The front of a small wheeled robot has a white skirt, and its colour scheme calls for an orange band across it. Design that band.

- The skirt's outside follows |x/a|^n + |y/b|^n = 1, with x sideways and y forward from the robot's centre. At heights 60, 86 and 104 mm above the table, a is 66, 68 and 68; b is 100, 94 and 83; n is 4, 4.2 and 4.6. A smooth curve joins them.
- Wheel openings leave a front apron 99 mm wide. They reach up to height 87.
- Two round sensor cans, 16 mm across, look out at height 37 and must stay clear.
- The band carries no load but will be touched by children, indoors at up to 35 °C.
- One set of trim is made a year.

A flat strip would have to bend in two directions to lie on this skirt, so the band is printed to the skirt's own curve, in orange PLA. No paint is needed.

It runs from height 66 to 86: well above the sensor cans and just below the top of the wheel openings. At 97 mm wide it stops 1 mm short of each opening, so a wheel can't catch its end and small errors in gluing don't show.

The band is 1.2 mm thick, and its back stands 0.15 mm off the skirt to leave room for glue. The skirt leans back as it rises, so the band can be printed standing on its lower edge without supports. Its edges are thin, which I accept on a glued piece that is easily reprinted.

The part in FreeCAD (millimetres):

```python
"""Low band, in its place on the robot: z is the height above the table, and the front is at -y, against the brief's y."""

import math
import FreeCAD as App
import Part
from FreeCAD import Vector

Z = Vector(0, 0, 1)
TRIM, GLUE = 1.2, 0.15
SKIRT = ((26, 63, 100, 100, 4), (60, 66, 100, 100, 4), (86, 68, 94, 95, 4.2), (104, 68, 83, 86, 4.6), (119, 66, 72, 74, 5), (146, 60, 63, 54, 7))
APRON_X = 49.5
LOW_BAND = (66, 86)


def slab(x, y, z):
    """A box between the given pairs of coordinates."""
    return Part.makeBox(abs(x[1] - x[0]), abs(y[1] - y[0]), abs(z[1] - z[0]), Vector(min(x), min(y), min(z)))


def both(half):
    return (-half, half)


def blend(rows, z):
    """The row at height z, on curves that pass through the given rows and never overshoot them."""
    rates = [[(v - u) / (b[0] - a[0]) for u, v in zip(a, b)] for a, b in zip(rows, rows[1:])]
    slopes = [rates[0], *([2 * p * q / (p + q) if p * q > 0 else 0 for p, q in zip(a, b)] for a, b in zip(rates, rates[1:])), rates[-1]]
    if not rows[0][0] < z < rows[-1][0]:
        k = 0 if z <= rows[0][0] else -1
        return [v + p * (z - rows[k][0]) for v, p in zip(rows[k], slopes[k])]
    k = sum(r[0] <= z for r in rows) - 1
    h = rows[k + 1][0] - rows[k][0]
    t = (z - rows[k][0]) / h
    return [(1 + 2 * t) * (1 - t) ** 2 * a + t * (1 - t) ** 2 * h * p + t * t * (3 - 2 * t) * b + t * t * (t - 1) * h * q for a, b, p, q in zip(rows[k], rows[k + 1], slopes[k], slopes[k + 1])]


def skin_point(rows, z, turn):
    """The point of a body at height z, turn radians round from the middle of its back."""
    _, half, front, back, n = blend(rows, z)
    u, v = -math.sin(turn), math.cos(turn)
    size = (abs(u) ** n + abs(v) ** n) ** (1 / n)
    return Vector(half * u / size, (back if v > 0 else front) * v / size, z)


def skin(rows, grow=0.0, low=0.0, high=0.0):
    """The smooth solid through rows, grown square to its surface, its ends moved by low and high."""
    z0, z1, around, levels = rows[0][0] + low, rows[-1][0] + high, 56, 26
    fine = [z0 + (z1 - z0) * k / 200 for k in range(201)]
    sizes = [blend(rows, z)[:3] for z in fine]
    run = [0]
    for a, b in zip(sizes, sizes[1:]):
        run.append(run[-1] + math.dist(a, b))
    wires = []
    for z in [fine[sum(r <= run[-1] * k / levels for r in run)] if 0 < k < levels else (z1 if k else z0) for k in range(levels + 1)]:
        points = []
        for turn in (2 * math.pi * k / around for k in range(around)):
            along = skin_point(rows, z, turn + 0.01) - skin_point(rows, z, turn - 0.01)
            out = along.cross(Z).normalize()
            lean = (skin_point(rows, z + 0.5, turn) - skin_point(rows, z - 0.5, turn)).dot(out)
            points.append(skin_point(rows, z, turn) + out * (grow * math.hypot(1, lean)))
        curve = Part.BSplineCurve()
        curve.interpolate(Points=points, PeriodicFlag=True, Parameters=list(range(around + 1)))
        wires.append(Part.Wire([curve.toShape()]))
    return Part.makeLoft(wires, True, False, False, 8)


def lay_on(shape, rows, gap=GLUE):
    """Trims shape to a layer that lies on the body's skin."""
    return shape.common(skin(rows, gap + TRIM, -1, 1)).cut(skin(rows, gap, -2, 2))


band = slab(both(APRON_X - 1), (-120, -60), LOW_BAND)
band = lay_on(band, SKIRT)

result = band
Part.show(result)
```
